A row of five fingers lifts one side of a sack. Two equal bars, one 68 mm above the other, hold the fingers in line and tie them to two swinging arms.

Seen from the bar's middle:
- Fingers at 0, ±93 and ±186 mm, against the inner face, each with an M5 thread in its flat back.
- Arms at ±165 mm, against the outer face, 19 mm from the fingers' backs. Their M6 screws come from outside and reach 12 mm past the arm.
- Load: each finger pushes or pulls the bar with 144 N, square to these faces.
- The next claw's bars lie on the same line, 544 mm away centre to centre.
- Fingers must be replaceable one at a time.
- 1,200 a year.

The faces are 19 mm apart, so a standard bar, 19.05 x 15.875 mm, fills the gap without milling. It is 6061-T6, sawn to 400 mm and drilled. The outer fingers' screws then have 14 mm of bar beyond them, and the next claw's bar is 144 mm away.

Bending is worst at the middle, where a finger's hole weakens the bar: 19,200 N mm on 627 mm³, about 31 MPa.

The five finger holes are 5.5 mm clearance holes. Each M5 screw passes from the outer face into its finger, so one finger comes off without disturbing the rest. The two arm holes are tapped M6 through the bar, since those screws also come from outside, with the arm under their heads. At 21 mm from the outer finger holes, they leave the heads free of each other.

The part in build123d (millimetres):

```python
"""Tine bar."""

import math
from build123d import *

CLEAR = {3: 3.4, 4: 4.5, 5: 5.5, 6: 6.6, 8: 9, 10: 11, 12: 13.5, 16: 17.5}
SWING_ARM_X = 165
TINE_PITCH = 93
TINES = 5
BAR_W = 19.05
BAR_H = 15.875
BAR_L = 400


def sin(a):
    return math.sin(math.radians(a))


def cos(a):
    return math.cos(math.radians(a))


def rod(d, start, end, at=(0, 0), plane=Plane.XY):
    return Solid.make_cylinder(d / 2, abs(end - start), plane.shift_origin(plane.from_local_coords((*at, 0))).offset(min(start, end)))


def holes(d, places, start, end, plane=Plane.XY):
    return [rod(d, start, end, at, plane) for at in places]


SUB = Mode.SUBTRACT


def cross_hole(z, turn=0):
    return Plane(origin=(0, 0, z), x_dir=(0, 0, 1), z_dir=(cos(turn), sin(turn), 0))


TINE_PLACES = [(k - (TINES - 1) / 2) * TINE_PITCH for k in range(TINES)]

with BuildPart() as bar:
    Box(BAR_W, BAR_H, BAR_L)
    add(holes(CLEAR[5], [(z, 0) for z in TINE_PLACES], -BAR_W, BAR_W, cross_hole(0)), mode=SUB)
    add(holes(6, [(z, 0) for z in (-SWING_ARM_X, SWING_ARM_X)], -BAR_W, BAR_W, cross_hole(0)), mode=SUB)

result = bar.part
```
